An indexing head has a hardened plate with 24 notches, and a spring plunger that drops into them. Design a disc that lets the plunger into every second notch only, for 12 divisions. Discs for 2, 3, 4, 6 and 8 follow the same layout; 600 of each are needed a year.
- The plate's rim is 160 mm in diameter. Its notches taper 10 degrees a side, are 8 mm wide at 73 mm radius and have their floor at 70 mm.
- The disc lies against the plate, on a hub 99.9 mm in diameter and 6 mm long. A cover behind the disc is centred on the same hub.
- Three M5 cover screws pass through on a 120 mm circle, the first in line with a notch. On this circle, 60 degrees from a screw, the plate has a 5.2 mm hole for a 5 mm locating stud.
- The plunger presses with about 110 N. Drawn back, its tip stands at 81 mm radius. It is 18 mm in diameter and reaches 4.5 mm past the plate's face, on the disc's side.
- Only the plate may locate the plunger.

The disc only has to keep the plunger out of the wrong notches, so it needs no hardening or grinding. It is laser cut from mild steel sheet, which makes a set of six patterns cheap. Only the stud's hole needs more: a laser can't hold a press fit, so the hole is cut at 4.7 mm and reamed to 4.97 mm.

Its rim is 160.8 mm in diameter and stands 0.4 mm proud of the plate, so the plunger rides on the disc past a closed notch. The drawn plunger still clears it by 0.6 mm.

The 12 slots follow the notches but are 0.5 mm wider on each side. The bore is 100.2 mm, and the stud, pressed into the disc, has 0.1 mm of room each way in the plate. Together these fits could shift a slot by 0.48 mm, which leaves only 0.02 mm before its edge passes the plate's flank. A laser is true to about 0.1 mm, so as drawn the disc could touch the plunger, which only the plate may locate. The slots must be made 1 mm wider on each side instead of 0.5 mm; they still stay well clear of the closed notches.

At 3 mm thick the disc covers half of the 6 mm hub and leaves the other half to centre the cover. The screw holes are 5.5 mm, for clearance only.

CAD program (CadQuery, mm):

```python
"""Mask."""

from math import cos, radians, sin, tan
import cadquery as cq

GRIP = 0.03
CLEAR = {4: 4.5, 5: 5.5, 6: 6.6, 8: 9, 10: 11, 12: 12.5}


def polar(r, angle):
    a = radians(angle)
    return r * cos(a), r * sin(a)


def circle_of(d, count, start=0):
    return [polar(d / 2, start + 360 * k / count) for k in range(count)]


MASK_SLOTS = 12
PLATE_D = 160
PLATE_HUB = (100, 9)
MASK_T = 3
COVER_PCD = 120
STUD = (5, 10, polar(60, 60))
MASK_D = PLATE_D + 0.8
MASK_BORE = PLATE_HUB[0] + 0.2
TIP_R = 73
TIP_W = 8
TIP_TAPER = 10
NOTCH_R = 70
NOTCH_ROUND = 3.2


def notch(wider=0):
    """The cutter for a slot of the disc: the plate's notch, made wider by so much on each side."""
    flank = [(r, TIP_W / 2 + wider + (r - TIP_R) * tan(radians(TIP_TAPER))) for r in (NOTCH_R, PLATE_D / 2 + 7)]
    return (
        cq.Workplane("XY")
        .polyline([(x, -y) for x, y in flank] + flank[::-1])
        .close()
        .extrude(MASK_T)
        .edges("|Z")
        .edges("<X")
        .fillet(NOTCH_ROUND)
    )


mask = (
    cq.Workplane("XY")
    .circle(MASK_D / 2)
    .circle(MASK_BORE / 2)
    .pushPoints(circle_of(COVER_PCD, 3))
    .circle(CLEAR[5] / 2)
    .pushPoints([STUD[2]])
    .circle((STUD[0] - GRIP) / 2)
    .extrude(MASK_T)
)

cutter = notch(0.5)
for k in range(MASK_SLOTS):
    mask = mask.cut(cutter.rotate((0, 0, 0), (0, 0, 1), 360 * k / MASK_SLOTS))

result = mask
```
